Apples enter the robot's elevator through openings in the wall of its column, and flights carry them up. Now and then an apple sits on a flight's tip and sticks out of the opening. It would be cut by the opening's top edge. Design a lead-in that pushes it gently back.

Datum: the top edge of the opening, on the wall's outer face. The wall is aluminium, 3 mm thick, and flat above the opening, which is 136 mm wide and 322 mm high. The lower 200 mm must stay free for fruit coming in.

The lead-in will be faced with 6 mm foam, and that foam should end flush with the wall's inner face at the datum. Flights rise at 0.2 m/s; reckon with 100 N from a caught apple. Wet, with leaves about. We make 60 a year.

A caught apple should meet a long, shallow ramp, not an edge. I fold a strip of 3 mm 5052-H32 once. Its upper leg, 24 mm high, is welded flat to the column's wall. Its lower leg, 78 mm long, flares outward by 25 degrees.

The bend's place comes from the foam. It lies 8 mm above the opening's edge, so at the edge the metal has already moved out by 8 x tan 25 = 3.7 mm. The foam measures 6 / cos 25 = 6.6 mm level across. Its face thus ends 2.9 mm inside the wall's outer face, flush with the inner one.

The ramp reaches about 63 mm below the edge and leaves some 259 mm of opening for incoming fruit. It is 132 mm wide, just inside the opening's width. With 100 N at its tip the bend sees 100 x 78 / (132 x 3² / 6) = 39 MPa.

CAD program (build123d, mm):

```python
"""Inlet lip. Flares out over an inlet's top edge; its pad ends flush with the wall, and eases an apple that stands proud onto its flight.

The origin is the bend, on the wall's outer face and 8 mm above the opening's top edge; x points out from the wall, z up."""

from math import atan2, cos, pi, radians, sin, tan
from build123d import *

def shifted(spots, at, angle=0):
    c, s = cos(radians(angle)), sin(radians(angle))
    return [(at[0] + u * c - v * s, at[1] + u * s + v * c) for u, v in spots]


SHEET_T = 3
INLET_HALF = 68
INLET_FLARE = 25
INLET_LIP = 78


def Y(y):
    """The plane square to y; sketches on it give (x, z)."""
    return Plane.XZ.offset(-y)


def laid(plane, sketch):
    """The sketch on its plane, facing along the positive axis."""
    faces = [plane * face for face in sketch.faces()]
    return Sketch([-face for face in faces] if plane.z_dir.Y < -0.5 else faces)


def outline(points, r=0):
    """A face through corners (u, v), each rounded by r, or (u, v, radius)."""
    corners, runs = [Vector(*p[:2]) for p in points], []
    for k, corner in enumerate(corners):
        radius = points[k][2] if len(points[k]) > 2 else r
        back, on = (corners[k - 1] - corner).normalized(), (corners[(k + 1) % len(corners)] - corner).normalized()
        half = radians(back.get_angle(on)) / 2
        crown = corner + (back + on).normalized() * (radius / sin(half) - radius) if radius else None
        runs.append((corner + back * (radius / tan(half)), crown, corner + on * (radius / tan(half))))
    arcs = [Edge.make_three_point_arc(*run) for run in runs if run[1] is not None]
    face = Face(Wire(arcs + [Edge.make_line(runs[k - 1][2], run[0]) for k, run in enumerate(runs)]))
    return face if face.normal_at().Z > 0 else -face


def poly(plane, points, r=0):
    return laid(plane, outline(points, r))


def strip(plane, points, t):
    """The section of a folded sheet: one face follows the points, the metal lies to their left. Inside radius 1.5 t."""
    headings = [atan2(b[1] - a[1], b[0] - a[0]) for a, b in zip(points, points[1:])]
    near, far = [], []
    for (u, v), before, after in zip(points, headings[:1] + headings, headings + headings[-1:]):
        turn = (after - before + pi) % (2 * pi) - pi
        radii = (0, 0) if abs(turn) < 1e-6 else (2.5 * t, 1.5 * t) if turn > 0 else (1.5 * t, 2.5 * t)
        way, depth = before + turn / 2, t / cos(turn / 2)
        near.append((u, v, radii[0]))
        far.append((u - depth * sin(way), v + depth * cos(way), radii[1]))
    return poly(plane, near + far[::-1])


with BuildPart() as p:
    extrude(strip(Y(0), [(0, 24), (0, 0), *shifted([(0, -INLET_LIP)], (0, 0), INLET_FLARE)], SHEET_T), INLET_HALF - 2, both=True)

result = p.part
```
